A hand-pushed stacker stands on two bought swivel casters at the rear. This part joins a caster's stem to the chassis.

- The caster has an M16 stem, 66 mm long above a shoulder 24 mm in diameter. The shoulder bears on the part from below.
- On top go a toothed lock washer, 26 mm across and 1.2 mm thick, and a cap nut with room for 19 mm of stem.
- The chassis offers the vertical edge of a 4.76 mm steel plate, about 35 mm high. The stem's axis lies in the plate's mid-plane, and the plate will be cut to meet the part.
- Load: 1.5 kN upward from the wheel, whose axle trails the stem by 36 mm.
- The chassis is painted after assembly of its steel parts; the stem must still pass.
- Indoor use, 4,000 a year.

The job is a thick sleeve that can be welded to a plate edge and clamped end to end by the caster's nut. I make it from S235 bright bar, 31.75 mm in diameter, drilled and parted in one chucking. S235 welds easily, and the load is small for this section.

The length is 47 mm. With the 1.2 mm washer on top, that leaves 17.8 mm of the 66 mm stem in the cap nut, just short of its 19 mm depth, so the nut clamps before the stem bottoms.

The bore is 16.5 mm. Powder coat of about 0.08 mm on the wall still leaves it 16.3 mm wide for the M16 stem. The outside diameter gives both the 24 mm shoulder and the 26 mm washer a full seat, and leaves a 7.6 mm wall behind the weld.

CAD program (OpenSCAD, mm):

```openscad
// Caster boss.

$fn = 96;

BOSS_D = 31.75;
BOSS_L = 47;
BOSS_BORE = 16.5;

eps = 0.01;

difference() {
    cylinder(d = BOSS_D, h = BOSS_L);
    translate([0, 0, -eps])
        cylinder(d = BOSS_BORE, h = BOSS_L + 2 * eps);
}
```
